Inside a hollow therapy ball, two wire rails that carry hand straps each end in a 4 mm leg that must be held firmly, yet come out for repair. From the ball's centre (X toward the sensor, Z up), the legs end at X −44.2, Y ±6.1, Z 23.9 and point outward, 40° above horizontal; 11 mm of each is available to hold. The part stands on a 6 mm plate with its top at Z −0.8, which has two 4.5 mm holes at X −44, Y ±5 and a window whose straight edge, 19 mm wide, lies at X −38 with the plate beyond it. A strap may put up to 82 N across one leg, 39 mm outside the held length. The legs must point true within 1° to pass the ball's shell. Stay within 63 mm of the centre and use nothing magnetic, as a compass is near. We need 800 a year.

Two sockets, a foot and a stop have to keep their places to each other, so I mill them in one block of 6061-T6, 13 mm thick. At this volume flat bar needs no casting tool.

Each socket is 4.1 mm wide and 11 mm deep. The leg presses its wall with 82/(4 × 11) × (4 + 6 × 39/11), about 47 MPa, which is little for this alloy. An M4 set screw, 5 mm from the leg's end, locks the leg and lets it go again. The outer faces stand square to the legs, so the drill starts straight.

Below the sockets the block narrows to a 19 mm stem, with 10 mm rounds where it widens. Two blind M4 threads in its sole take screws from below. With 0.25 mm of play each at 10 mm spacing, the screws alone would let it turn 2.9°. A toe as wide as the stem therefore reaches 4 mm down into the window and butts against its straight edge.

The part in FreeCAD (millimetres):

```python
"""Rear anchor. It stands on the chassis, which is the plate with the window.

The front anchor, a second part toward the sensor, is made by the same functions.
"""

import math
import FreeCAD as App
import Part
from FreeCAD import Vector

BALL_R = 70
DISH = [(57, 61, 39, 8.5), (63, 100, 72, 19)]
SEAT_H = 5.5
SEAT_X = DISH[0][0] - SEAT_H  # the back of the sensor's seat, where the front anchor's outer face lies
WIRE_D = 4
WIRE_CHAMFER = 0.3
RAIL_HALF = 46.5
RAIL_RISE, RAIL_TILT = 40, 18
RAIL_FOOT = 20  # the legs' ends, from the centre
FRONT, REAR = 1, -1
ANCHOR_FACE, ANCHOR_T = {FRONT: SEAT_X, REAR: 48.5}, {FRONT: 25, REAR: 13}  # outer face from the centre, thickness along X
ANCHOR_TOP = {FRONT: 17, REAR: 35}
ANCHOR_BOLT = {FRONT: (32.5, 18), REAR: (44, 5)}
STEM_HALF, STEM_R = 9.5, 10  # the rear one stands on a stem
TOE_X, TOE_H = -38, 4  # the stem's toe butts against a notch in the chassis's window, and squares the sockets to the shell's holes
LEG_BORE, LEG_DEPTH, LEG_LEAD = 4.1, 11, 0.3
SET_SCREW_AT = 5
ANCHOR_CHEEK = 7.5
FLAT_T = 0.4 * WIRE_D
CHASSIS_TOP = -FLAT_T / 2
THREAD = 4
TAP_DRILL = 3.3
TAP_DEPTH, TAP_DRILL_DEPTH = 9.1, 10.2  # blind holes in the anchors
DRILL_POINT = 118  # degrees
UP, DOWN = Vector(0, 0, 1), Vector(0, 0, -1)
FAR = 2 * BALL_R  # clear of everything
SIDES = (-1, 1)
FLIP = App.Rotation(Vector(1, 0, 0), 180)


def sin(degrees):
    return math.sin(math.radians(degrees))


def cos(degrees):
    return math.cos(math.radians(degrees))


def tan(degrees):
    return math.tan(math.radians(degrees))


def leg_way(side):
    return Vector(0, side * cos(RAIL_RISE), sin(RAIL_RISE))


def across_leg(side):
    """Square to a rail's legs, downward."""
    return Vector(0, side * sin(RAIL_RISE), -cos(RAIL_RISE))


def rail_plane(side):
    """X along the rail's span toward the sensor, Y along its legs."""
    span = Vector(cos(RAIL_TILT), 0, 0) + across_leg(side) * sin(RAIL_TILT)
    return App.Placement(Vector(0, 0, 0), App.Rotation(span, leg_way(side), span.cross(leg_way(side))))


def leg_place(end, side, offset=0):
    """The end of a rail's front or rear leg, Z along it."""
    origin = rail_plane(side).multVec(Vector(end * RAIL_HALF, RAIL_FOOT, 0))
    return App.Placement(origin + leg_way(side) * offset, App.Rotation(UP, leg_way(side)))


def set_screw_place(end, side):
    """Where a set screw enters its anchor, Z outward."""
    origin = leg_place(end, side, SET_SCREW_AT).Base + across_leg(side) * ANCHOR_CHEEK
    return App.Placement(origin, App.Rotation(UP, across_leg(side)))


def anchor_bolts(end):
    x, y = ANCHOR_BOLT[end]
    return [(end * x, side * y) for side in SIDES]


def drilled(d, depth):
    """A blind hole down from the origin, ending in the drill's point."""
    bore = Part.makeCylinder(d / 2, depth, Vector(0, 0, 0), DOWN)
    point = Part.makeCone(d / 2, 0, d / 2 / tan(DRILL_POINT / 2), Vector(0, 0, -depth), DOWN)
    return bore.fuse(point)


def anchor_outline(end):
    """An anchor's outline in (y, z). At each side a face stands square to the leg, and a cheek runs along it: to the front anchor's lower edge, or the rear one's stem."""
    top = ANCHOR_TOP[end]
    tip = leg_place(end, 1, LEG_DEPTH).Base + across_leg(1) * ANCHOR_CHEEK
    knee = tip.z - (tip.y - STEM_HALF) * tan(RAIL_RISE)
    below = [(tip.y - (tip.z + top) / tan(RAIL_RISE), -top)] if end == FRONT else [(STEM_HALF, CHASSIS_TOP - TOE_H), (STEM_HALF, knee)]
    half = [*below, (tip.y, tip.z), (tip.y - (top - tip.z) * tan(RAIL_RISE), top)]
    return half + [(-y, z) for y, z in half[::-1]]


LEG_DRILL_DEPTH = LEG_DEPTH - (LEG_BORE / 2 - WIRE_D / 2 + WIRE_CHAMFER) / tan(DRILL_POINT / 2)


def blind_thread():
    """A tapped hole down from the origin."""
    thread = Part.makeCylinder(THREAD / 2, TAP_DEPTH, Vector(0, 0, 0), DOWN)
    return drilled(TAP_DRILL, TAP_DRILL_DEPTH).fuse(thread).removeSplitter()


def anchor(end):
    points = [Vector(end * ANCHOR_FACE[end], y, z) for y, z in anchor_outline(end)]
    outline = Part.Face(Part.makePolygon(points + points[:1]))
    body = outline.extrude(Vector(-end * ANCHOR_T[end], 0, 0))
    if end == REAR:
        # the edges where the cheeks meet the stem
        knees = [
            e for e in body.Edges
            if e.BoundBox.XLength > ANCHOR_T[end] / 2
            and abs(abs(e.CenterOfMass.y) - STEM_HALF) < 0.01
            and e.CenterOfMass.z > 0
        ]
        body = body.makeFillet(STEM_R, knees)
    lead_r = LEG_BORE / 2 + LEG_LEAD
    for side in SIDES:
        place = leg_place(end, side, LEG_DEPTH).toMatrix()
        body = body.cut(drilled(LEG_BORE, LEG_DRILL_DEPTH).transformed(place))
        lead = Part.makeCone(lead_r, 0, lead_r, Vector(0, 0, 0), DOWN)  # 90 degrees
        body = body.cut(lead.transformed(place))
    for side in SIDES:
        hole = Part.makeCylinder(THREAD / 2, ANCHOR_CHEEK, Vector(0, 0, 0), DOWN)
        body = body.cut(hole.transformed(set_screw_place(end, side).toMatrix()))
    return body


part = anchor(REAR)
part = part.cut(Part.makeBox(FAR, FAR, FAR, Vector(TOE_X - FAR, -FAR / 2, CHASSIS_TOP - FAR)))
for x, y in anchor_bolts(REAR):
    place = App.Placement(Vector(x, y, CHASSIS_TOP), FLIP)
    part = part.cut(blind_thread().transformed(place.toMatrix()))

result = part.removeSplitter()
Part.show(result)
```
